At the rear of a motor this part joins a bought axial fan to the rear shield and leads its air forward; 2,000 a year. Take the shield's rim as datum. Its outline is 203.4 mm square with clipped corners, and a step 198.1 mm across stands 4.2 mm back from it. The step has four M5 threads, each 92 and 40.5 mm from the middle planes and a quarter turn from the next; seen from the rear, the top one is 40.5 mm right of the middle. An encoder cover reaches 22.5 mm back. The fan is 170 mm across and 58 mm deep, weighs 1.4 kg and hangs on a 3 mm guard plate, 195.4 mm across. It needs at least 25 mm free in front. A terminal box overhangs 103 mm above the axis, and the fan's cable rises to it 98 mm back, in a bush for a 7 mm hole.

The encoder cover, the free space, the fan and its guard add up to at least 108.5 mm. The housing is 111 mm long, which leaves 27.5 mm in front of the impeller. It is a thin shell with an air shroud inside, so it is die-cast in A380, with walls 2.4 mm thick at the front rim and draft toward both ends.

The shroud is part of the casting. Its bore has a radius of 87 mm, 2 mm more than the fan, and its rear edge is rounded where air enters. A recess 3 mm deep takes the guard.

Four long M5 screws clamp guard and housing to the shield. Beside each one, two ribs run forward and seat on the step's face, so the pull goes straight through them. Draft takes 3.2 mm off their thickness on the way, so ribs 5 mm thick at the root would seat with only 1.8 mm, about 33 mm² for each screw. At its usual torque a class 8.8 screw pulls about 7 kN, which would make 210 MPa and crush them, as A380 yields at about 160 MPa. The ribs are therefore 6.5 mm thick at the root, for 30 g more metal. That leaves 3.3 mm at the seat, just under 60 mm² for each screw and about 120 MPa, so the screws can have their usual torque. The roots are twice as thick as the wall and may hold pores, but the pull makes only 60 MPa there. The rim itself stays 0.2 mm clear. The shell fits round the step with 0.25 mm of play a side, which centres it on the shield.

The part in CadQuery (millimetres):

```python
"""Blower housing.

Its front rim lies on z = 0, 0.2 mm behind the shield's rim; the rear is toward -z, and y is up.
The constants that end in _Z count from the motor's flange face instead.
"""

import math
import cadquery as cq

CLEAR = {3: 3.4, 4: 4.5, 5: 5.5, 6: 6.6, 8: 9}
HALF, CLIP, CORNER_R = 102.5, 21.5, 3  # 205 square with clipped corners
FRONT_L, HOUSING_L, REAR_L, BLOWER_L = 63, 195, 46, 111
HOUSING_Z = -FRONT_L
REAR_Z = HOUSING_Z - HOUSING_L
BLOWER_Z = REAR_Z - REAR_L
PORT_OFF = 40.5
PORT_OUT = 92
STEP_L = 4
REAR_INSET = 0.8  # what the rear shield's draft takes off each side
BLOWER_WALL, BLOWER_DRAFT, BLOWER_CORE_DRAFT, BLOWER_END_T = 2.4, 0.5, 0.9, 3
SHROUD_R, SHROUD_L, SHROUD_DRAFT = 87, 36, 0.9
TIE_SLOT_W, TIE_RIB_T, TIE_RIB_FROM = 6, 6.5, 88.5  # at their roots: the ribs that carry each tie screw's pull to the rear shield
GUARD_T, GUARD_INSET = 3, 4.8
FAN_Z = BLOWER_Z - BLOWER_L + GUARD_T
FAN_LEAD_Z = FAN_Z + 10
BUSH_D = 7
REAR_PORTS = [(PORT_OFF, PORT_OUT), (-PORT_OUT, PORT_OFF), (-PORT_OFF, -PORT_OUT), (PORT_OUT, -PORT_OFF)]
TIE_PORTS = [(-x, y) for x, y in REAR_PORTS]


def tan(angle):
    return math.tan(math.radians(angle))


def octagon(inset=0):
    """The frame's clipped square, set in by inset all round."""
    a, b = HALF - inset, HALF - CLIP - inset * tan(22.5)
    corners = [(a, b), (b, a), (-b, a), (-a, b), (-a, -b), (-b, -a), (b, -a), (a, -b)]
    return cq.Sketch().polygon(corners + corners[:1]).vertices().fillet(CORNER_R)


def level(z):
    return cq.Workplane("XY", origin=(0, 0, z))


def hanging(profile, depth, angle):
    """A prism below z = 0 that narrows downward by its draft."""
    return level(0).placeSketch(profile).extrude(-depth, taper=angle)


def blower_housing_casting():
    end = GUARD_T - BLOWER_L
    floor, mouth, flare = end + BLOWER_END_T, end + SHROUD_L, SHROUD_R + SHROUD_DRAFT

    room = hanging(octagon(REAR_INSET + BLOWER_WALL), -floor, BLOWER_CORE_DRAFT)
    ribs = (
        level(floor)
        .pushPoints([((TIE_RIB_FROM + HALF) / 2, PORT_OFF + way * (TIE_SLOT_W + TIE_RIB_T) / 2) for way in (1, -1)])
        .rect(HALF - TIE_RIB_FROM, TIE_RIB_T)
        .extrude(-STEP_L - floor, taper=BLOWER_CORE_DRAFT)
    )
    for i in range(4):
        room = room.cut(ribs.rotate((0, 0, 0), (0, 0, 1), 90 * i))

    def rib_meets_wall(edge):
        across, out = sorted((abs(edge.Center().x), abs(edge.Center().y)))
        return edge.BoundingBox().zlen > BLOWER_L / 2 and out > 95 and across < 60

    room = room.edges().filter(rib_meets_wall).fillet(1)

    guard_seat = level(-BLOWER_L).placeSketch(octagon(GUARD_INSET - 0.8)).extrude(GUARD_T, taper=5)
    shroud = (
        cq.Workplane("XZ")
        .polyline([(0, floor), (flare + BLOWER_WALL + 0.4, floor), (SHROUD_R + BLOWER_WALL - 0.4, mouth), (0, mouth)])
        .close()
        .revolve(360, (0, 0, 0), (0, 1, 0))
    )
    bore_section = (
        cq.Sketch()
        .polygon([(0, end - 1), (flare + 3, end - 1), (flare + 3, end), (flare, end), (SHROUD_R, mouth), (0, mouth), (0, end - 1)])
        .vertices(cq.selectors.NearestToPointSelector((flare, end, 0)))
        .fillet(2)
    )
    bore = cq.Workplane("XZ").placeSketch(bore_section).revolve(360, (0, 0, 0), (0, 1, 0))

    return (
        hanging(octagon(REAR_INSET), BLOWER_L, BLOWER_DRAFT)
        .cut(room)
        .cut(guard_seat)
        .edges()
        .filter(lambda edge: abs(edge.Center().z - end) < 0.1)
        .fillet(0.6)
        .union(shroud)
        .edges()
        .filter(lambda edge: abs(edge.Center().z - floor) < 0.1)
        .fillet(0.8)
        .cut(bore)
    )


tie_holes = level(-BLOWER_L).pushPoints(TIE_PORTS).circle(CLEAR[5] / 2).extrude(GUARD_T + BLOWER_END_T)
lead_hole = (
    cq.Workplane("XZ", origin=(0, HALF, FAN_LEAD_Z - BLOWER_Z))
    .circle(BUSH_D / 2)
    .extrude(HALF - SHROUD_R + 3)
)

result = blower_housing_casting().cut(tie_holes).cut(lead_hole)
```
